Two parallel beams, 109 mm apart on their axes, form the bridge that carries a robot's lamp mast across its base; this is one of them, and 20 are needed a year. It spans 496.9 mm between two upright end plates, 34 mm high, and a 150 mm long steel seat plate rests on the middle of its top and is joined to it. The worst load is a push high on the mast, which puts 390 N on one beam at mid-span including the mast's weight; leads run across from 27 mm below the seat plate's underside, and the bay is closed but can be damp.

Stiffness matters more than strength here, since a small sag at the bridge becomes a visible lean at the top of a tall mast. A 25.4 mm square S235 tube with a 2.1 mm wall uses nearly all the height above the leads.

The bending moment is 390 × 497/4 = 48 N m, about 37 MPa, and the beam sags 0.28 mm. A flat bar in the same height would be heavier for the same stiffness.

The tube is sawn square to 496.9 mm and welded to both end plates and the seat plate. That closes it completely, so a 3.4 mm hole in the middle of the underside lets hot gas out during welding. There it also drains, and it is away from the seat's weld. No other hole is needed. The bridge is painted once it is welded, since bare S235 would rust in the damp bay.

The model, in CadQuery:

```python
"""Seat rail, lying along x. The origin is its centre, 12.7 mm below the seat plate's underside; z points up."""

import cadquery as cq

COVER_T = 1.52
SEAT_T = 6.35
TUBE, TUBE_WALL, TUBE_R = 25.4, 2.1, 3  # frame tube
VENT_D = 3.4  # vent of a welded tube
RAIL_X = 269
CROSS_L = 2 * RAIL_X - TUBE
SEAT_L = CROSS_L - 2 * COVER_T


def tube(width, depth, wall, radius, length):
    """Rectangular tube along x, centred on the origin."""
    outer = cq.Workplane("XY").box(length, width, depth).edges("|X").fillet(radius)
    inner = cq.Workplane("XY").box(length, width - 2 * wall, depth - 2 * wall)
    if radius > wall:
        inner = inner.edges("|X").fillet(radius - wall)
    return outer.cut(inner)


def make_seat_rail():
    rail = tube(TUBE, TUBE, TUBE_WALL, TUBE_R, SEAT_L - 2 * SEAT_T)
    return rail.faces("<Z").workplane(origin=(0, 0, 0)).hole(VENT_D, 4)


result = make_seat_rail()
```
